- Joins a coolant pump's hanging stack, its motor and its outlet, on a tank lid. Heights are from the lid, radii from the shaft's axis.
- Lid: flange 180, spigot 140 x 4, four M6 screws on 160.
- Motor above: face at 99, spigot 70 x 2.5, four M6 on 85. Thrust 200 N down, torque 1.8 N m.
- Stack below: flat face at -48 against an O-ring, and a 50 mm mouth to centre in.
- Two M6 screws, front and back at radius 37.5, pull 1,000 N each on blocks 15 wide that reach in to radius 30.9, at -39 to -28. The blocks are welded to the two straps that hold the stack, 20 wide, at radius 42 to 44.5.
- Shaft 12; seal seat 23 in diameter, at 14 to 20.5.
- Turning coupling: 48 in diameter, at 43 to 91.
- Two guards: M4 at 45 either side, height 59, on faces 30 front and back.
- Outlet G 1 1/4, face at 98, with four M6 holes round it, 66 apart across and 40 apart in height. Coolant at 1.6 bar.
- Gauge point G 1/8 into the outlet duct: 67 toward the outlet, height 29, face 32 to the back. A plug on a copper ring closes it.
- Rating plate 42 wide and 47 high, on the side opposite the outlet, centred at height 48, with two 2 mm rivets 36 apart.
- Seepage must return to the tank; air must not collect at the seal.
- 10,000 a year.

The liquid enters along the axis and leaves at the side, so the waterway needs cores. I sand cast the head in grey iron, on its side, parted through the axis.

A 40 mm water room surrounds the seal. A 36 mm duct with 6 mm walls slants from it to the port, centred 32 mm above the lid. A 12 mm passage rises from the room's roof to the duct and lets air away from the seal.

Two legs, 10 x 60 mm, carry the motor and leave the coupling open at front and back. Grooves in the neck, 30 mm from the axis, clear the blocks; the core narrows there to keep 6 mm of wall.

Above the seal a 30 mm well catches seepage. A 6 mm hole through a rib takes it to a 9 mm drain that opens inside the tank spigot. The hole is drilled from outside the leg, where the rating plate covers its mouth.

Flange, spigots, seal bore and port are machined, with 2 mm of stock on the outside of the spigots. The nose is turned to 49.96 mm for its 50 mm mouth.

The part in build123d (millimetres):

```python
"""Pump head."""

from functools import cache
from math import radians
from build123d import *

FLANGE_Z = 267
PITCHES = {4: 0.7, 5: 0.8, 6: 1, 8: 1.25, 20: 1.5}
CLEAR = {4: 4.5, 5: 5.5, 6: 6.6}
SAND_DRAFT = 1.1
SAND_STOCK = 2
DIE_DRAFT = 1.5
FIT, LEAD_IN, LEAD_ANGLE = 0.04, 1.2, 20  # interference or play of a seat, and the cone at its mouth
NECK_Z = 219
STACK_MOUTH = 50
STRAP_W = 20
BLOCK_W = 15
STRAP_SCREW_Y = 37.5  # drawn up solid with 1.2 N m and thread locker: 1000 N a strap, against 845 N in all at 1.6 bar
SEAL_Z = 255
SEAL_HEAD_H = 26
SEAT_H = 6.5
SEAT_D = 23
SEAT_LEAD = 1.5
FLANGE_D, FLANGE_T, TANK_SPIGOT, TANK_SPIGOT_H, TANK_PCD, TANK_HOLE = 180, 8, 140, 4, 160, 7  # EN 12157
NECK_D, NECK_H, NOSE_D, NOSE_H, NOSE_EDGE, GROOVE_W, GROOVE_Y = 83, FLANGE_Z - NECK_Z, STACK_MOUTH - FIT, 5, 0.8, 17.5, 30
HEAD_H, STOOL_D, STOOL_T, LEG_X, LEG_T, LEG_W = 99, 137, 6, 57, 10, 60
DRUM_D, DRUM_H, DOME_D, DOME_H, SCREW_SEAT, SEAT_CUT_D, LEDGE_W, LEDGE_Y = 88, 16, 56, 36, 22, 19.05, 72, 23
WATER_D, WATER_TOP, DUCT_D, DUCT_WALL, VENT_D, SHAFT_HOLE = 40, 15.5, 36, 6, 12, 14
PORT_X = 98
PORT_Z = 32
PORT_D = 41.91
PORT_CORE = 39
PORT_DEEP = 20
DUCT = [(4, 0, -38.5), (63, 0, PORT_Z)]
CHIN, CHIN_D = [(18, 0, -40), (49, 0, 8)], 44
BARREL_D, PAD_W, PAD_H, PAD_T, PAD_HOLES = 62, 86, 54, 16, (66, 40)
GAUGE_X = 67
GAUGE_Y = 32
GAUGE_Z = 29
GAUGE_D = 9.728
GAUGE_DEEP = 18
DRAIN_X, DRAIN_D = -47, 9
WELL_D, WELL_Z, WEEP_D, WEEP_Z = 30, 27.5, 6, 30
WEEP = Plane((-LEG_X - 1, 0, WEEP_Z), z_dir=(-1, 0, 0))
WEEP_L = LEG_X + 3 - WELL_D / 2
PLATE_H = 47
PLATE_Z = 48
PLATE_X = 56.8
RIVET_Y = 18
RIVET_D = 2
GUARD_Z = 55
GUARD_SCREW_X = 45
GUARD_SCREW_UP = 4
B14_PCD = 85
B14_SPIGOT = 70
UP = (Align.CENTER, Align.CENTER, Align.MIN)
DOWN = (Align.CENTER, Align.CENTER, Align.MAX)
SIDES = [Rot(0, 0, 0), Rot(0, 0, 180)]
FRONT = Rot(90, 0, 0)
FRONT_AND_BACK = [Plane(side * FRONT) for side in SIDES]


def turned(*outline):
    """A body of revolution from its (radius, height) corners."""
    with BuildPart() as body:
        with BuildSketch(Plane.XZ):
            Polygon(*outline, align=None)
        revolve(axis=Axis.Z)
    return body.part


def stepped(start, *steps):
    """A round body from its steps: (diameter, height at which it ends)."""
    starts = [start, *(z for _, z in steps)]
    return turned((0, start), *[(d / 2, z) for (d, end), begin in zip(steps, starts) for z in (begin, end)], (0, starts[-1]))


def boss(d, height, draft=DIE_DRAFT):
    """A drafted round boss on z = 0, d across at its tip; a negative height hangs down."""
    return turned((0, 0), (d / 2 + abs(height) * radians(draft), 0), (d / 2, height), (0, height))


def lead_in(d, length=LEAD_IN):
    """The room of the cone at the mouth of a bore that opens at z = 0 and runs down, or up if the length is negative."""
    return boss(d, -length, LEAD_ANGLE)


def tapped(m, depth):
    """The room of a blind tapped hole under z = 0, drilled three pitches deeper."""
    core, floor = (m - PITCHES[m]) / 2, -depth - 3 * PITCHES[m]
    return turned((0, 0), (m / 2, 0), (m / 2, -depth), (core, -depth), (core, floor), (0, floor - 0.6 * core))


def cast_disc(d, low, high):
    """A disc whose faces rise with the draft from its front and back toward the parting."""
    with BuildPart() as disc:
        with BuildSketch(Plane.XZ):
            with Locations((0, (low + high) / 2)):
                Rectangle(2 * d, high - low + d * radians(SAND_DRAFT))
        extrude(amount=d / 2 + 1, both=True, taper=SAND_DRAFT)
        Cylinder(d / 2, 4 * HEAD_H, mode=Mode.INTERSECT)
    return disc.part


def rod(d, start, end):
    way = Vector(end) - Vector(start)
    return Solid.make_cylinder(d / 2, way.length, Plane(start, x_dir=(0, 1, 0), z_dir=way))


@cache
def head_casting():
    with BuildPart() as head:
        add(cast_disc(FLANGE_D, 0.5 - SAND_STOCK, FLANGE_T))
        add(cast_disc(STOOL_D + 2 * SAND_STOCK, HEAD_H - STOOL_T - 0.5, HEAD_H + SAND_STOCK - 0.5))
        with BuildSketch(Plane.XZ):  # legs
            with Locations((0, HEAD_H / 2)), GridLocations(2 * LEG_X - LEG_T, 0, 2, 1):
                Rectangle(LEG_T + LEG_W * radians(SAND_DRAFT), HEAD_H - 2)
        extrude(amount=LEG_W / 2, both=True, taper=SAND_DRAFT)
        fillet(head.edges(Select.NEW), 3)
        with BuildSketch(Plane.XZ):  # ribs for the guards' screws
            with Locations((0, GUARD_Z + GUARD_SCREW_UP)), GridLocations(2 * GUARD_SCREW_X + 4, 0, 2, 1):
                SlotCenterToCenter(4, 11)
        extrude(amount=LEG_W / 2, both=True, taper=SAND_DRAFT)
        with BuildPart() as barrel:  # outlet
            with BuildSketch(Plane.YZ.offset(LEG_X - 2)):
                with Locations((0, PORT_Z)):
                    Circle(BARREL_D / 2)
                    Rectangle(BARREL_D, PORT_Z - 2, align=(Align.CENTER, Align.MAX))
            extrude(amount=PORT_X - PAD_T - LEG_X + 4)
            fillet(barrel.faces().sort_by(Axis.X)[-1].edges().sort_by(Axis.Z)[1:], 5)
        with BuildSketch(Plane.XZ):  # its pad
            with Locations((PORT_X - PAD_T - 1, PORT_Z)):
                RectangleRounded(PAD_T + 1.5 + SAND_STOCK, PAD_H + 1.5, 1.5, align=(Align.MIN, Align.CENTER))
        extrude(amount=PAD_W / 2, both=True, taper=SAND_DRAFT)
        with Locations(Plane((GAUGE_X, BARREL_D / 2 - 3, GAUGE_Z), z_dir=(0, 1, 0))):
            add(boss(16, 5.5, 10))
        add(cast_disc(TANK_SPIGOT + 2 * SAND_STOCK, -TANK_SPIGOT_H, 0))
        add(cast_disc(DRUM_D, 2, DRUM_H))
        add(turned((0, DRUM_H - 1), (DOME_D / 2, DRUM_H - 1), (DOME_D / 2 - 8, DOME_H), (0, DOME_H + 1)))  # seal housing
        with BuildSketch(Plane.XZ):  # rib for the weep hole
            with Locations((-WELL_D / 2, DOME_H + 1.5)):
                RectangleRounded(LEG_X - LEG_T / 2 - WELL_D / 2, DOME_H - FLANGE_T, 2, align=(Align.MAX, Align.MAX))
        extrude(amount=WEEP_D / 2 + 5, both=True, taper=SAND_DRAFT)
        with BuildSketch(Plane.XZ):  # bosses for the straps' screws
            with Locations((0, SCREW_SEAT + SAND_STOCK)):
                RectangleRounded(STRAP_W, DRUM_H, 3, align=(Align.CENTER, Align.MAX))
        extrude(amount=DRUM_D / 2 - 0.5, both=True, taper=SAND_DRAFT)
        add(stepped(-NECK_H - SAND_STOCK, (NECK_D, 0)))
        add(rod(DUCT_D + 2 * DUCT_WALL, *DUCT))
        add(rod(CHIN_D, *CHIN))
        fillet(head.edges(Select.NEW), 2)
        add(cast_disc(2 * FLANGE_D, 1.5 - NECK_H, 2 * HEAD_H), mode=Mode.INTERSECT)
        add(cast_disc(NOSE_D + 2 * SAND_STOCK, 0.5 - NECK_H - NOSE_H - SAND_STOCK, -NECK_H))
        for side in FRONT_AND_BACK:  # grooves for the straps' screws
            with BuildSketch(side.offset(NECK_D / 2 + 1)):
                with Locations((0, -TANK_SPIGOT_H - 1)):
                    RectangleRounded(GROOVE_W + 1, 2 * NECK_H, 3, align=(Align.CENTER, Align.MAX))
            extrude(amount=GROOVE_Y - NECK_D / 2 - 1, taper=2, mode=Mode.SUBTRACT)
    return head.part


def head_waterway(beyond=25):
    """From the neck's mouth past the seal to the port, and a little beyond both."""
    with BuildPart() as room:
        add(stepped(-NECK_H - NOSE_H - beyond, (WATER_D, WATER_TOP)))
        fillet(room.edges().sort_by(Axis.Z)[-1], 5)
        with BuildPart() as belly:  # keeps the neck's wall even
            with BuildSketch(Plane.XY.offset(DUCT_WALL + 1 - NECK_H)):
                SlotOverall(NECK_D - 2 * DUCT_WALL - 2, 2 * (GROOVE_Y - DUCT_WALL))
            extrude(amount=NECK_H - 1)
            fillet(belly.faces().filter_by(Axis.Z).edges(), 10)
        with BuildLine() as way:
            FilletPolyline(*DUCT, (PORT_X + beyond, 0, PORT_Z), radius=22)
        with BuildSketch(Plane(way.wire() @ 0, z_dir=way.wire() % 0)):
            Circle(DUCT_D / 2)
        sweep()
        add(rod(VENT_D, (0, 0, WATER_TOP - 8), (DUCT[1][0] - 10, 0, WATER_TOP)))  # lets the air out from round the seal
    return room.part


with BuildPart() as head:
    add(head_casting())
    add(head_waterway(), mode=Mode.SUBTRACT)
    add(stepped(-NECK_H - NOSE_H, (NOSE_D, -NECK_H), (TANK_SPIGOT, 0), (2 * FLANGE_D, HEAD_H - 2 * STOOL_T), (STOOL_D, HEAD_H)), mode=Mode.INTERSECT)  # turned faces
    add(stepped(0, (SEAT_D, SEAL_Z + SEAL_HEAD_H + SEAT_H - FLANGE_Z), (SHAFT_HOLE, WELL_Z), (WELL_D, HEAD_H - 2 * STOOL_T), (B14_SPIGOT, HEAD_H)), mode=Mode.SUBTRACT)
    chamfer(head.faces().sort_by(Axis.Z)[0].outer_wire().edges(), NOSE_EDGE)
    with Locations((0, 0, WATER_TOP)):  # lead-in for the seat's O-ring
        add(lead_in(SEAT_D, -SEAT_LEAD), mode=Mode.SUBTRACT)
    split(bisect_by=Plane.YZ.offset(PORT_X), keep=Keep.BOTTOM)
    with Locations(Plane.YZ.offset(PORT_X)), Locations((0, PORT_Z)):
        add(stepped(0, (PORT_D, -PORT_DEEP), (PORT_CORE, -PORT_DEEP - 4)), mode=Mode.SUBTRACT)
        with GridLocations(*PAD_HOLES, 2, 2):
            add(tapped(6, 9), mode=Mode.SUBTRACT)
    with PolarLocations(TANK_PCD / 2, 4, 45):
        Hole(TANK_HOLE / 2, 2 * FLANGE_T)
    with Locations((0, 0, HEAD_H)), PolarLocations(B14_PCD / 2, 4, 45):
        Hole(CLEAR[6] / 2, 2 * STOOL_T)
    with GridLocations(0, 2 * STRAP_SCREW_Y, 1, 2):
        Hole(CLEAR[6] / 2, DOME_H)
    with Locations(WEEP):  # seepage gathers in the well round the shaft and runs along the rib to the drain, back to the tank
        Cylinder(WEEP_D / 2, WEEP_L, align=DOWN, mode=Mode.SUBTRACT)
    with Locations((DRAIN_X, 0, 0)):
        add(turned((0, -2 * TANK_SPIGOT_H), (DRAIN_D / 2, -2 * TANK_SPIGOT_H), (DRAIN_D / 2, WEEP_Z - 1), (0, WEEP_Z - 1 + 0.3 * DRAIN_D)), mode=Mode.SUBTRACT)
    for side in FRONT_AND_BACK:
        for y, z, width in ((LEDGE_Y, HEAD_H - STOOL_T - SEAT_CUT_D / 2, LEDGE_W), (GROOVE_Y, SCREW_SEAT + SEAT_CUT_D / 2, BLOCK_W)):
            with BuildSketch(side.offset(y)):  # seats of the motor's bolts and the straps' screws
                with Locations((0, z)):
                    SlotCenterToCenter(width, SEAT_CUT_D)
            extrude(amount=FLANGE_D / 2, mode=Mode.SUBTRACT)
        with Locations(side.offset(LEG_W / 2)), Locations((0, GUARD_Z + GUARD_SCREW_UP)), GridLocations(2 * GUARD_SCREW_X, 0, 2, 1):
            add(tapped(4, 9), mode=Mode.SUBTRACT)
    with Locations(Plane((GAUGE_X, GAUGE_Y, GAUGE_Z), z_dir=(0, 1, 0))):
        add(stepped(-GAUGE_DEEP, (GAUGE_D, 0), (SEAT_CUT_D, 5)), mode=Mode.SUBTRACT)
    with Locations(Plane.ZY.offset(PLATE_X)), Locations((PLATE_Z, 0)):  # flat for the rating plate
        Box(PLATE_H + 3, LEG_W + 2, 2, align=UP, mode=Mode.SUBTRACT)
        with GridLocations(0, 2 * RIVET_Y, 1, 2):
            Hole(RIVET_D / 2, 6)

result = head.part
```
